At the elbow end of a robot's forearm, a steel tube of 90 mm outside diameter and 3 mm wall has to meet the roll joint. This part makes that connection.

Datum: the joint's front face, on the forearm's axis. The joint has a 90 mm recess, 3 mm deep, and twelve M6 threads on a 122 mm circle, the first at 15°. A 6 mm dowel stands on the same circle, at 270°, and carries the zero mark to the wrist. The joint's rim is 144 mm across; do not stand out past it. The tube ends 10 mm in front of the joint's face. A 9 mm cable bundle runs along the axis.

The joint must carry 400 N m of bending and 216 N m of torque, and come apart for service from the tube's side. We make 60 a year.

The tube needs a permanent joint and the roll drive a bolted one, so this is a weldable steel flange. It is turned from S355 hollow bar, which saves boring out a solid one.

The tube slides 24 mm into a 90.4 mm socket and stops on a shoulder, because the bore behind it is 80 mm. The weld runs round the end of the collar, 26 mm from the bolted plate, so less of its heat reaches the face. Face and spigot are ground after welding.

The spigot is 89.98 mm across and 2.5 mm long, so it centres in the recess without touching its floor.

The plate is 140 mm across and 8 mm thick. The collar is 102 mm, which leaves 5 mm between it and the M6 screw heads. At about 13 kN a screw, friction holds 12 x 13,000 x 0.15 x 0.061 = 1,430 N m, far above 216.

CAD program (CadQuery, mm):

```python
"""Root flange."""

import cadquery as cq

CLEARANCE = {3: 3.4, 4: 4.5, 5: 5.5, 6: 6.6, 8: 9, 10: 11, 12: 13.5, 16: 17.5}  # ISO 273 medium
LEAD_IN = 0.5
SMALL_DOWEL = (6, 16)

TUBE_D = 90
WELD_PLAY = 0.4
SOCKET_FLOOR = 10
FLANGE_BORE, FLANGE_SPIGOT = 80, (TUBE_D - 0.02, 2.5)  # face and spigot are ground after welding, in one setting with those of the flange at the tube's wrist end
ROOT_FLANGE, ROOT_COLLAR, ROOT_PCD = (140, 8), (102, 34), 122

spigot, end, rim = FLANGE_SPIGOT[0] / 2, -FLANGE_SPIGOT[1], ROOT_FLANGE[0] / 2
collar, top = ROOT_COLLAR[0] / 2, ROOT_COLLAR[1]
bore, socket = FLANGE_BORE / 2, (TUBE_D + WELD_PLAY) / 2

# The half section (radius, height); every outer corner is chamfered.
root_profile = [
    (spigot - LEAD_IN, end),
    (spigot, end + LEAD_IN),
    (spigot, 0),
    (rim - LEAD_IN, 0),
    (rim, LEAD_IN),
    (rim, ROOT_FLANGE[1] - LEAD_IN),
    (rim - LEAD_IN, ROOT_FLANGE[1]),
    (collar, ROOT_FLANGE[1]),
    (collar, top - LEAD_IN),
    (collar - LEAD_IN, top),
    (socket + LEAD_IN, top),
    (socket, top - LEAD_IN),
    (socket, SOCKET_FLOOR),
    (bore + LEAD_IN, SOCKET_FLOOR),
    (bore, SOCKET_FLOOR - LEAD_IN),
    (bore, end + LEAD_IN),
    (bore + LEAD_IN, end),
]

result = (
    cq.Workplane("XZ")
    .polyline(root_profile)
    .close()
    .revolve(360, (0, 0, 0), (0, 1, 0))
    .copyWorkplane(cq.Workplane("XY", origin=(0, 0, ROOT_FLANGE[1])))
    .polarArray(ROOT_PCD / 2, 15, 360, 12)
    .hole(CLEARANCE[6])
    .pushPoints([(0, -ROOT_PCD / 2)])
    .hole(SMALL_DOWEL[0])  # for the dowel that carries the roll joint's zero mark toward the wrist
)
```
